This is the right shoulder of a vehicle's nose cover, beside a steered wheel. Measure outward from the centreline and ahead of mid-length. It is bonded to the middle section at 183 mm, where the front wall stands at 995 mm; the deck begins at 691 mm. The tyre, 466 mm across and 214 mm wide, turns 25 degrees each way about a vertical axis at (485, 780), with its mid-plane 118 mm further out; that axis moves 7 mm inward when the wheel hangs. Behind the lamp stands a steel suspension tower, its front face at 857 mm and its outer edge at 364 mm. The shoulder carries a flashing lamp: a lens 5 mm deep in its face, and behind it a 110 × 32 mm board with screws 100 mm apart. A flat back closes the lamp on 3 mm foam that should be squeezed to 2 mm. The wheel throws water and grit at it. Thirty a year.

The turned tyre sets the outline. The front wall sweeps back from 995 mm at the joint to 905 mm at its outer end, 420 mm from the centreline. At full lock, with the wheel hanging, that corner clears the tyre's side by about 11 mm. The shoulder is open below, behind and toward the wheel.

Spray would reach the lamp from behind, so the board sits in a closed well, 120 × 48 mm outside with 3 mm walls. Four 8 mm bosses beside it stand 2 mm proud of its rim. The back is screwed against them, which fixes the foam's squeeze. Its screw heads end just under 3 mm ahead of the suspension tower, so the well can't be made deeper. The lens has a pocket 5 mm deep with 0.3 mm of clearance.

Slanting facets, a well and bosses at the lamp's angle make a mould expensive for 30 a year. PA12 powder printing builds them in one piece with 4 mm outer walls, which is then painted.

The part in FreeCAD (millimetres):

```python
"""Bumper right. Nose toward -y, this shoulder at -x, origin on the floor at mid-length; the left one is drawn and then mirrored."""

import math
import FreeCAD as App
import Part
from FreeCAD import Vector

DECK_FRONT = -691
DECK_GAP = 4
LAMP_SCREWS = 100
COVER_T, COVER_EDGE = 4, 6
NOSE = dict(half=183, front=-995, back=DECK_FRONT - DECK_GAP, low=124, crease=305, brow=(-957, 395), slope=11,
            corner=(420, -905), corner_low=136, apex=(346, -822, 443), top=456)
STROBE = [(36, 36), (100, 36), (114, 21), (228, 21), (238, 86), (44, 84)]  # on the lamp face, from its lower inner corner
STROBE_LEDS = (178, 55)
STROBE_WELL = (120, 48, 32)
STROBE_BACK_SCREWS, STROBE_BOSS_D, STROBE_GASKET = (60, 55), 8, (2, 3)  # the back is screwed to bosses, which set its gasket's squeeze
SIDES = (1, -1)
YZ = App.Placement(Vector(), App.Rotation(Vector(0, 1, 0), Vector(0, 0, 1), Vector(1, 0, 0), "ZXY"))


def outline(points, radius=0, grow=0):
    """A polygon with round corners, grown all round. Round ones run anticlockwise."""
    points = [Vector(*p) for p in points]
    if not radius:
        return Part.Face(Part.makePolygon([*points, points[0]]))
    arcs = []
    for before, p, after in zip([points[-1], *points[:-1]], points, [*points[1:], points[0]]):
        u, v = (before - p).normalize(), (after - p).normalize()
        half_angle = u.getAngle(v) / 2
        middle = (u + v).normalize()
        centre = p + middle * (radius / math.sin(half_angle))
        reach = radius / math.tan(half_angle)
        convex = v.cross(u).z > 0
        scale = 1 + (grow if convex else -grow) / radius
        arcs.append([centre + (q - centre) * scale for q in (p + u * reach, centre - middle * radius, p + v * reach)])
    edges = []
    for arc, following in zip(arcs, [*arcs[1:], arcs[0]]):
        edges.append(Part.Arc(*arc).toShape())
        edges.append(Part.LineSegment(arc[2], following[0]).toShape())
    return Part.Face(Part.Wire(edges))


def prism(plane, points, start, end, radius=0, grow=0):
    """An outline on a plane, extruded between two offsets of that plane."""
    face = outline(points, radius, grow)
    face.translate(Vector(0, 0, start))
    solid = face.extrude(Vector(0, 0, end - start))
    return solid.transformed(plane.toMatrix())


def block(x0, x1, y0, y1, z0, z1):
    return Part.makeBox(abs(x1 - x0), abs(y1 - y0), abs(z1 - z0), Vector(min(x0, x1), min(y0, y1), min(z0, z1)))


def rod(d, start, way, length):
    return Part.makeCylinder(d / 2, length, start, way)


def normal(plane):
    return plane.Rotation.multVec(Vector(0, 0, 1))


def faceted(facets, depth=0):
    """The convex body behind a set of outward planes, shrunk by a depth."""
    body = block(-1500, 1500, -1500, 1500, -500, 1500)
    for plane in facets:
        outside = block(-4000, 4000, -4000, 4000, -depth, 4000)
        body = body.cut(outside.transformed(plane.toMatrix()))
    return body


def through(a, b, c):
    """The plane through three points that run anticlockwise as seen from outside."""
    a, b, c = Vector(*a), Vector(*b), Vector(*c)
    x_dir = (b - a).normalize()
    z_dir = (b - a).cross(c - a).normalize()
    return App.Placement(a, App.Rotation(x_dir, z_dir.cross(x_dir), z_dir, "ZXY"))


def corners(w, h, x=0, y=0):
    return [(x + i * w / 2, y + k * h / 2) for i, k in ((-1, -1), (1, -1), (1, 1), (-1, 1))]


def lamp_bosses(seat, reach):
    """Two bosses that rise from a lamp board's face to the cover, and their pilot holes."""
    spots = [seat.multVec(Vector(s * LAMP_SCREWS / 2, 0, 0)) for s in SIDES]
    return [rod(8, p, normal(seat), reach) for p in spots], [rod(2.3, p, normal(seat), 9) for p in spots]


def cover_top(end):
    return App.Placement(Vector(0, *end["brow"]), App.Rotation(Vector(1, 0, 0), end["slope"]))


def corner_facets(end):
    """Front wall, lamp face, brow facet, inner facet, top and side of a shoulder, and the bevel between the last two."""
    half, (x, y), apex = end["half"], end["corner"], end["apex"]
    inner, outer, brow = (half, end["front"], end["crease"]), (x, y, end["crease"] + 4), (half, *end["brow"])
    along = Vector(*outer) - Vector(*inner)
    back = (half + 30, end["back"] - 15, end["top"] - 1)
    return [through(inner, outer, (x, y, 500)), through(inner, outer, brow), through(brow, Vector(*brow) + along, apex), through(brow, apex, back),
            through(apex, (x, *apex[1:]), back),
            App.Placement(Vector(x, 0, 0), App.Rotation(Vector(0, 0, 1), Vector(1, 0, 0))),
            App.Placement(Vector(x - 7, *apex[1:]), App.Rotation(Vector(0, 0, 1), Vector(1, -0.1, 1)))]


def softened(facets):
    """A faceted body with the creases between its facets rounded."""
    body = faceted(facets)
    creases = [edge for edge in body.Edges
               if sum(abs((edge.CenterOfMass - plane.Base).dot(normal(plane))) < 1e-3 for plane in facets) > 1]
    return body.makeFillet(COVER_EDGE, creases)


def corner_cover(end):
    """A shoulder: open below, behind and toward the wheel."""
    half, (x, y), facets = end["half"], end["corner"], corner_facets(end)
    bottom = through((half, end["front"], end["low"]), (half, 0, end["low"]), (x, y, end["corner_low"]))
    bounds = faceted([bottom]).common(block(half, 600, -1100, end["back"], 0, 500))
    cover = softened(facets).common(bounds)
    cover = cover.cut(faceted(facets, COVER_T).common(block(half + COVER_T, 600, -1100, 0, 0, 500)))
    cover = cover.cut(faceted([cover_top(end)], COVER_T + 2).common(block(0, half + COVER_T, -952, 0, 0, 500)))
    cover = cover.cut(prism(YZ, [(y + 8, 100), (y + 8, 320), (y + 55, 395), (y + 100, 420), (-600, 432), (-600, 100)], x - COVER_T - 1, x + 1))
    cover = cover.fuse(faceted(facets, 1).common(block(half + 1, 600, end["back"] - COVER_T, end["back"], 420, 500)))
    return cover.removeSplitter()


def strobe_seat(depth):
    face = corner_facets(NOSE)[1]
    return face * App.Placement(Vector(*STROBE_LEDS, -depth), App.Rotation())


def make_bumper_left():
    face = corner_facets(NOSE)[1]
    bosses, pilots = lamp_bosses(strobe_seat(17), 10)
    back_screws = [strobe_seat(STROBE_WELL[2]).multVec(Vector(*spot)) for spot in corners(*STROBE_BACK_SCREWS)]
    bumper = corner_cover(NOSE)
    bumper = bumper.fuse(prism(face, STROBE, -8, -1, 8, 3)).removeSplitter()
    bumper = bumper.fuse(prism(strobe_seat(0), corners(*STROBE_WELL[:2]), STROBE_GASKET[0] - STROBE_WELL[2], -2, 4)).removeSplitter()
    bumper = bumper.fuse([rod(STROBE_BOSS_D, spot, normal(face), 16) for spot in back_screws]).removeSplitter()
    bumper = bumper.cut(prism(strobe_seat(0), corners(*STROBE_WELL[:2]), -STROBE_WELL[2], -8, 4, -3))
    bumper = bumper.fuse(bosses).removeSplitter()
    bumper = bumper.cut(prism(face, STROBE, -5, 1, 8, 0.3))
    bumper = bumper.cut(prism(strobe_seat(0), corners(90, 38), -12, 0, 5))
    bumper = bumper.cut(pilots + [rod(2.3, spot, normal(face), 9) for spot in back_screws])
    return bumper.removeSplitter()


result = make_bumper_left().mirror(Vector(0, 0, 0), Vector(1, 0, 0))
Part.show(result)
```
